Background: a model car's steering rods end in ball joints that technicians pull off and push on by hand. Four joints a car make 6,000 a year. Design the end piece that joins rod to ball. Datum: ball centre, in mm.

- Ball 4.8, on a neck of 2.4. The stud's 5 mm hexagon begins 3.5 below the ball's centre.
- The stud stands roughly square to the rod and tilts up to 15° either way.
- Rod: 3 mm thread-forming end, normally 9.7 from the ball's centre. Turning the rod must move it 2 either way.
- Two balls sit side by side, 9 apart, each with its own end piece.
- Load: 24 N push or pull along the rod, when the servo stalls.
- Steering play must stay below 0.1 per joint.

A snap joint that is opened often needs a springy, slippery plastic, so I choose acetal and mould it.

The socket is 4.86 mm, giving 0.06 mm of play. Its mouth is 4.65 mm, so it stretches 3% over the ball, and a cone outside the lip guides the ball in. The mouth faces the stud, square to the rod. Rod forces therefore push on the socket's wall, not on the lip.

The cup is 6.8 mm across, which leaves 2.2 mm between neighbours. Its wall is about 1 mm thick, and 24 N pulls it at roughly 2 MPa.

A 6 mm shank runs out to 16 mm from the ball. Its 2.3 mm hole is 9 mm deep, so the rod normally engages 6.3 mm. It can go 2.7 mm further in, and still holds by 4.3 mm when set 2 mm out.

The socket strips off its core, and one slide forms the rod's hole.

The part in FreeCAD (millimetres):

```python
"""Ball cup."""

from math import atan, pi, sqrt, tan
import FreeCAD as App
import Part
from FreeCAD import Vector

PILOT = 2.3
BALL_D = 4.8
CUP_D = 6.8
CUP_PLAY = 0.06
CUP_MOUTH = 4.65
CUP_SHANK = 6
CUP_L = 16
CUP_HOLE = 9

ORIGIN = Vector(0, 0, 0)
X = Vector(1, 0, 0)
Z = Vector(0, 0, 1)

socket, mouth = (BALL_D + CUP_PLAY) / 2, CUP_MOUTH / 2
lip = sqrt(socket ** 2 - mouth ** 2)

# The half section of the cup, with its top corner rounded
radius = 2.8
side = Vector(CUP_D / 2, 0, 0)
corner = Vector(CUP_D / 2 - 0.1, 0, socket + 1)
setback = radius / tan((pi / 2 + atan(0.1 / (socket + 1))) / 2)
arc_start = corner + (side - corner).normalize() * setback
arc_end = corner - X * setback
center = arc_end - Z * radius
arc_middle = center + (corner - center).normalize() * radius

lines = Part.makePolygon([
    arc_end,
    Vector(0, 0, socket + 1),
    Vector(0, 0, -lip - 0.6),
    Vector(CUP_D / 2 - 0.2, 0, -lip - 0.6),
    side,
    arc_start,
])
arc = Part.Arc(arc_start, arc_middle, arc_end).toShape()
section = Part.Face(Part.Wire(lines.Edges + [arc]))

# The seam of the cup lies opposite the shank
section.rotate(ORIGIN, Z, 180)
cup = Part.makeSolid(section.revolve(ORIGIN, Z, 360))

# The shank
taper_end = CUP_L - CUP_HOLE + 1
taper = Part.makeCone(1.2, CUP_SHANK / 2, taper_end - 2, Vector(2, 0, 0), X)
shank = Part.makeCylinder(CUP_SHANK / 2, CUP_L - taper_end, Vector(taper_end, 0, 0), X)
cup = cup.fuse(taper.fuse(shank)).removeSplitter()

# The socket, its flared mouth and the pilot hole
cup = cup.cut(Part.makeSphere(socket))
cup = cup.cut(Part.makeCone(mouth + 0.8, mouth, 1.5, Vector(0, 0, -lip - 1.5)))
cup = cup.cut(Part.makeCylinder(PILOT / 2, CUP_HOLE, Vector(CUP_L, 0, 0), Vector(-1, 0, 0)))

result = cup.removeSplitter()
Part.show(result)
```
